Seal a terminal box to the top of a servo motor against oily coolant, IP65, 3,000 a year. Origin at the box's centre, x toward the motor's rear, y across; mm.

The box's foot is 70 square with 4 mm corner radii, open inside over 53 square. M4 screws sit at (±30, ±30). The deck below is made of two castings that meet along x = −8.5, so expect a slight step there. The rear one opens into a wiring well from x −4.5 to 30.5 and y −30.5 to 30.5, which runs under the foot's inner edge; the two rear screws stand in 8 mm bosses in its corners. Two blind pockets, 3.6 along x and 20 along y, open into the foot's underside at (−31.3, ±15.5). The closed joint is to be 1.7 thick.

Inside the box the deck has a window from x −24.5 to −8.5 and y −9 to 17. Three 2.2 mm leads rise through it at x −19.5, y −5, 4 and 13. Its metal edges must not chafe them. A terminal block covers the window from x −13.75 rearward. An earth lug of 4 mm radius sits at (−18.5, 22); keep clear of it.

Two castings under one joint call for something soft that evens out a step: 2 mm NBR, which stands oil and is pressed to 1.7 mm. A flat shape of one thickness is cut from sheet on a steel-rule die, a cheap tool that can cut any outline.

The frame matches the box's foot: 70 mm outside, 53 mm inside, with four 4.5 mm screw holes. Metal does not press all of its 8.5 mm width, but the pressed path is unbroken: 4.5 mm wide beside the well, 3 mm inside the foot's pockets and, at its narrowest, 1.75 mm round the rear screw holes.

The same sheet also guards the leads. A comb grows inward from the frame over the window, with three slots 3 mm wide at the leads' 9 mm pitch. The slots end round the leads at x −19.5 and hold them off the metal edges. They are open toward the rear, so the gasket can be slipped round leads that already carry lugs.

The comb's fingers stop at x −14, 0.25 mm before the terminal block, and its side at y 17.5 stays 0.5 mm clear of the earth lug.

The model, in CadQuery:

```python
"""Box gasket."""

import cadquery as cq

CLEAR = {2.5: 2.9, 3: 3.4, 4: 4.5, 5: 5.5, 8: 9}
DECK_W = 70
DECK_CORNER_R = 4
LEAD_X = 116
BOX_X = 135.5
BOX_SCREW_PITCH = 60
BOX_W = 58
BOX_CORNER_R = 6.5
BOX_WALL = 2.5
GASKET_T = 2
COMB_END_X, COMB_SLOT_W = 121.5, 3
BOX_SPOTS = [(i * BOX_SCREW_PITCH / 2, j * BOX_SCREW_PITCH / 2) for i, j in ((-1, -1), (-1, 1), (1, 1), (1, -1))]
BLOCK_Y = 4
POLE_PITCH = 9

window = (
    cq.Workplane("XY")
    .rect(BOX_W - 2 * BOX_WALL, BOX_W - 2 * BOX_WALL)
    .extrude(GASKET_T)
    .edges("|Z")
    .fillet(BOX_CORNER_R - BOX_WALL)
)
gasket = (
    cq.Workplane("XY")
    .rect(DECK_W, DECK_W)
    .extrude(GASKET_T)
    .edges("|Z")
    .fillet(DECK_CORNER_R)
    .cut(window)
    .cut(cq.Workplane("XY").pushPoints(BOX_SPOTS).circle(CLEAR[4] / 2).extrude(GASKET_T))
)

# A comb covers the window and keeps the three leads off its edges
comb = cq.Workplane("XY", origin=(-BOX_W / 2, BLOCK_Y, 0)).box(
    COMB_END_X - BOX_X + BOX_W / 2, 3 * POLE_PITCH, GASKET_T, centered=(False, True, False)
)
slots = (
    cq.Workplane("XY", origin=(COMB_END_X - BOX_X, BLOCK_Y, 0))
    .rarray(1, POLE_PITCH, 1, 3)
    .slot2D(2 * (COMB_END_X - LEAD_X) + COMB_SLOT_W, COMB_SLOT_W)
    .extrude(GASKET_T)
)

result = gasket.union(comb).cut(slots)
```
